On the cabinet of a mobile X-ray stand, a hand rail runs along the edge of the top and ends short of the front. This part closes the corner between the rail's front end and the raised deck in the middle, so that sleeves and cables don't catch there.

Datum: the outer lower corner of the rail's front end, on the flat cabinet top.
- The rail's end face is 12 mm thick, measured inward, and 56 mm high.
- The deck's side wall stands 92 mm inward at its foot and leans 3 mm away by its crown.
- The deck's front wall is 71 mm forward at its foot, 3 mm up, and leans back 29 mm by its crown, 51 mm up. The deck's edges are rounded to 9 mm.
- It should carry the rail's line round to the deck's front without a step.
- It takes knocks and daily disinfectant, but isn't a handle.
- 120 a year for this side.

The corner has to start upright at the rail and finish leaning with the deck's front. A bent strip can't change its lean along the way without being twisted, and 120 a year doesn't pay for a mould. Sintered PA12 needs no tool and takes the changing shape directly; paint closes its surface for cleaning.

In plan it is a quarter ellipse, drawn between two levels. At the foot it reaches 72.8 mm forward, and at the upper level, 56 mm up, 39 mm. That is the deck's own lean, 29 mm in 48 mm of height, carried on 3 mm down and 5 mm up. The same 29 mm spread over the whole 56 mm would put the face 1.6 mm behind the deck's at the deck's foot and 2.6 mm in front at the crown. Across, it spans 91 mm, which leaves 1 mm to the deck's side wall at the foot and 4 mm at the crown.

The top is level across the rail's end, then slopes from 56 mm high to 51 mm at the deck; a level top would stand 5 mm above the crown. The deck's rounded corner leaves a groove beside the part, 10 mm wide at the foot and 13 mm at the crown, which could catch a cable. Once part and deck are both fitted, it is filled flush with silicone sealant. The sealant also fairs the part's plain top edge into the deck's rounded one, which lies 1.3 mm further in.

The wall is 12 mm thick in plan at both ends, and thins to about 11 mm between them at the top, so its end matches the rail's end face in both thickness and height. The foot is flat and has no screw holes: adhesive on the cabinet top is enough for a piece that only takes knocks.

The part in CadQuery (millimetres):

```python
"""Near rail nose. The brief's datum lies at (-62, -272, 697); forward is -X, inward +Y and up +Z. It is built for the far side and mirrored at the end."""

import cadquery as cq

CABINET_X = (-148, 363)
CABINET_HALF = 275
CABINET_R = 86
CABINET_TOP = (689, 697)
SEAM_X = CABINET_X[0] + CABINET_R
DECK_X = (-133, 245)
DECK_HALF = 180
DECK_Z = (700, 748)
DECK_SLOPE = 29
RAIL_Y = (260, 272)
RAIL_TOP = 753


def span(pair):
    return pair[1] - pair[0]


def make_rail_nose():
    """The leaning corner between the deck's front and a rail."""
    reach, t, start = SEAM_X - DECK_X[0], span(RAIL_Y), DECK_HALF + 1
    bottom = CABINET_TOP[1]
    height = RAIL_TOP - bottom

    def lean(z):
        return DECK_SLOPE * (z - DECK_Z[0]) / span(DECK_Z)  # in line with the deck's front wall

    def cone(inset):
        depth = RAIL_Y[1] - start - inset
        return (
            cq.Workplane("XY", origin=(SEAM_X, start, bottom))
            .ellipse(reach - lean(bottom) - inset, depth)
            .workplane(offset=height)
            .ellipse(reach - lean(RAIL_TOP) - inset, depth)
            .loft(ruled=True)
        )

    quarter = cq.Workplane("XY", origin=(SEAM_X - reach - 3, start, bottom)).box(
        reach + 3, CABINET_HALF - start, height, centered=False
    )
    bend = RAIL_Y[0] - 2  # the top is level across the rail's end, and slopes from here to the deck's crown
    slope = cq.Plane(
        origin=(SEAM_X, bend, RAIL_TOP),
        xDir=(1, 0, 0),
        normal=(0, DECK_Z[1] - RAIL_TOP, bend - start),
    )
    above = cq.Workplane(slope).box(200, 200, 10, centered=(True, True, False))
    return cone(0).cut(cone(t)).intersect(quarter).cut(above)


rail_nose = make_rail_nose()

result = rail_nose.mirror("XZ")
```
